- A mixer's clamp plate slides up this post, is parked near its top and swings aside round it.
- Heights are from the top of the chassis, a 6 mm plate 57 mm above the bench. It has a reamed 15 mm hole for the post; an M10 bolt comes up through it to height 13.
- The housing is fitted later. Its top, with a 26 mm hole, lies at 47 to 50.
- The plate's collar is 47 mm long, with a 22 mm bush, 15 mm long, at each end. Its lower end travels from 181 to 325.
- At 325 the collar is parked. An M6 stud, 24 mm above its lower end, is screwed in against the post by hand and must then carry the plate while it turns.
- The plate weighs about 14 N, centred 179 mm from the post.
- The mixer may be 480 mm high.
- Wiped with 70% ethanol; 1,000 posts a year.

Parking needs a ledge that works at any angle, so a groove runs right round the post, from 346 to 362 mm and 19 mm in diameter. The 6 mm stud, centred at 349, rests on its lower shoulder. The groove's 16 mm width lets the stud enter anywhere over 10 mm of lift, so the user needn't hit an exact height.

Above the groove 13 mm of full diameter remain. The parked collar's upper bush still bears on 10 mm of it, and the lower bush sits wholly below the groove. The top is at 375, 3 mm above the collar. The groove's edges are broken by 0.3 mm to spare the bushes.

Stainless bar, turned, ground and polished to 21.85 mm, slides with 0.15 mm of play and has no coating to wear off.

A 5 mm spigot locates the post but stays short of the 6 mm plate's underside, so the shoulder seats. The M10 thread engages over 18 mm. A 6 mm cross hole, later hidden by the housing, takes a bar that holds the post during tightening.

The model, in FreeCAD:

```python
"""Tall post. The left knob's stud rides in the groove while the plate is swung aside."""

import FreeCAD as App
import Part
from FreeCAD import Vector

PITCH = {3: 0.5, 4: 0.7, 5: 0.8, 6: 1, 10: 1.5}  # ISO coarse threads
EDGE = 0.5  # chamfer on turned pieces
FOOT_H = 10
BASE_T = 6
DECK = FOOT_H + BASE_T
CHASSIS_T = 6
STAND_H = 35
POST_BORE = 22
TALL_TOP = 432
POST_PLAY, POST_TAP, SPIGOT_D, SPIGOT_L, SPIGOT_PLAY, TOMMY_D, TOMMY_UP = 0.15, 21, 15, 5, 0.03, 6, 35
GROOVE_D, GROOVE_W, GROOVE_DOWN, GROOVE_EDGE = 19, 16, 13, 0.3
POST_D = POST_BORE - POST_PLAY
CHASSIS_Z = DECK + STAND_H
CHASSIS_TOP = CHASSIS_Z + CHASSIS_T


def drill_depth(size, depth):
    return depth + 2 * PITCH[size]


def blind_thread(size, depth):
    """The room of a blind tapped hole, from z = 0 down."""
    core, floor = (size - PITCH[size]) / 2, drill_depth(size, depth)
    thread = Part.makeCylinder(size / 2, depth, Vector(0, 0, -depth))
    drill = Part.makeCylinder(core, floor, Vector(0, 0, -floor))
    tip = Part.makeCone(0, core, 0.6 * core, Vector(0, 0, -floor - 0.6 * core))
    return thread.multiFuse([drill, tip]).removeSplitter()


def make_short_post(top):
    """z = 0 is the shoulder on the chassis; a bar through the cross hole holds the post while its bolt is tightened."""
    height = top - CHASSIS_TOP
    post = Part.makeCylinder(POST_D / 2, height)
    spigot = Part.makeCylinder((SPIGOT_D - SPIGOT_PLAY) / 2, SPIGOT_L, Vector(0, 0, -SPIGOT_L))
    post = post.fuse(spigot).removeSplitter()
    rims = [e for e in post.Edges
            if min(abs(e.CenterOfMass.z + SPIGOT_L), abs(e.CenterOfMass.z - height)) < 1e-3]
    post = post.makeChamfer(EDGE, rims)
    tapped = blind_thread(10, POST_TAP).rotated(Vector(0, 0, 0), Vector(1, 0, 0), 180)
    post = post.cut(tapped.translated(Vector(0, 0, -SPIGOT_L)))
    tommy = Part.makeCylinder(TOMMY_D / 2, 2 * POST_D, Vector(-POST_D, 0, TOMMY_UP), Vector(1, 0, 0))
    return post.cut(tommy)


groove_top = TALL_TOP - CHASSIS_TOP - GROOVE_DOWN
groove_bottom = groove_top - GROOVE_W
groove = Part.makeCylinder(POST_BORE, GROOVE_W, Vector(0, 0, groove_bottom))
groove = groove.cut(Part.makeCylinder(GROOVE_D / 2, GROOVE_W, Vector(0, 0, groove_bottom)))

post = make_short_post(TALL_TOP).cut(groove)
rims = [e for e in post.Edges
        if isinstance(e.Curve, Part.Circle)
        and abs(e.Curve.Radius - POST_D / 2) < 1e-3
        and min(abs(e.CenterOfMass.z - groove_bottom), abs(e.CenterOfMass.z - groove_top)) < 1e-3]
post = post.makeChamfer(GROOVE_EDGE, rims)

result = post
Part.show(result)
```
